This part feeds air into a soft silicone finger and is also its handle: a student grips it between finger and thumb, which takes about 20 mm. The finger is cast round it.

Measure from where its axis enters the rubber. The air chamber's near wall crosses the axis 7 mm in and its far wall 10.5 mm in, both tilted 25° from square. From 3 to 4.5 mm in, anything up to 9 mm across stays buried.

Outside, a soft PVC hose of 4.5 mm outside and 2.5 mm bore pushes on beyond the grip. Air is at 1 bar at most, 12 ml in a second.

The finger's length lies 25° off your axis. Its blocked tip pushes square to that length with 2.5 N, 53 mm inward from the entry along it. Keep it under 1 g. We make 100 a year, for indoor use.

The worst bending is at the outer end of the grip: 2.5 N at about 71 mm, or 180 N mm. A 4.5 mm shank with a 1.6 mm bore sees 20 MPa there, which polycarbonate takes, at about half a gram. It is turned from rod, since 100 a year doesn't pay for a mould.

The shank runs 20 mm out, so the hand stays off the barb's 2.6 mm neck, which that moment would break. It is as thick as the hose, so the line runs on without a step. The barb is 3.3 mm across and stretches the hose's bore by a third to seal.

Inside, the tube reaches 8.5 mm. The tilted chamber wall meets its far edge at 8 mm, so a shorter end would be partly buried. A 7.5 mm flange, 3 mm in, anchors it in the rubber, with its edges chamfered so that they don't cut.

The part in FreeCAD (millimetres):

```python
"""Inlet tube."""

import FreeCAD as App
import Part
from FreeCAD import Vector

TUBE_D = 4.5
TUBE_BORE = 1.6
TUBE_OUT = 20  # from the rubber's face to the hose; the hand grips this shank, clear of the barb's neck
TUBE_IN = 8.5  # from the rubber's face into the air chamber
FLANGE_D = 7.5
FLANGE_AT = 3  # under the rubber's face
FLANGE_THICK = 1.2
FLANGE_EDGE = 0.3  # chamfered, so that it doesn't cut the rubber
LEAD_IN = 0.5
TAIL_NECK_D = 2.6  # of the barb for the hose
TAIL_NOSE_D = 2.5
BARB_D = 3.3
BARB_LENGTH = 6
BARB_CONE = 3


def tube_skin():
    """The inlet tube's outside, with z pointing outward from where the axis enters the rubber: its end in the chamber, the flange, the shank and the hose barb."""
    end = TUBE_OUT + BARB_LENGTH
    flange_low = -FLANGE_AT - FLANGE_THICK
    profile = [
        (0, -TUBE_IN),
        (TUBE_D / 2 - LEAD_IN, -TUBE_IN),
        (TUBE_D / 2, -TUBE_IN + LEAD_IN),
        (TUBE_D / 2, flange_low),
        (FLANGE_D / 2 - FLANGE_EDGE, flange_low),
        (FLANGE_D / 2, flange_low + FLANGE_EDGE),
        (FLANGE_D / 2, -FLANGE_AT - FLANGE_EDGE),
        (FLANGE_D / 2 - FLANGE_EDGE, -FLANGE_AT),
        (TUBE_D / 2, -FLANGE_AT),
        (TUBE_D / 2, TUBE_OUT),
        (TAIL_NECK_D / 2, TUBE_OUT),
        (TAIL_NECK_D / 2, end - BARB_CONE),
        (BARB_D / 2, end - BARB_CONE),
        (TAIL_NOSE_D / 2, end),
        (0, end),
    ]
    points = [Vector(r, 0, z) for r, z in profile]
    face = Part.Face(Part.makePolygon(points + points[:1]))
    return face.revolve(Vector(0, 0, 0), Vector(0, 0, 1), 360)


skin = tube_skin()
bore = Part.makeCylinder(TUBE_BORE / 2, TUBE_IN + TUBE_OUT + BARB_LENGTH + 2, Vector(0, 0, -TUBE_IN - 1))
tube = skin.cut(bore)

result = tube
Part.show(result)
```
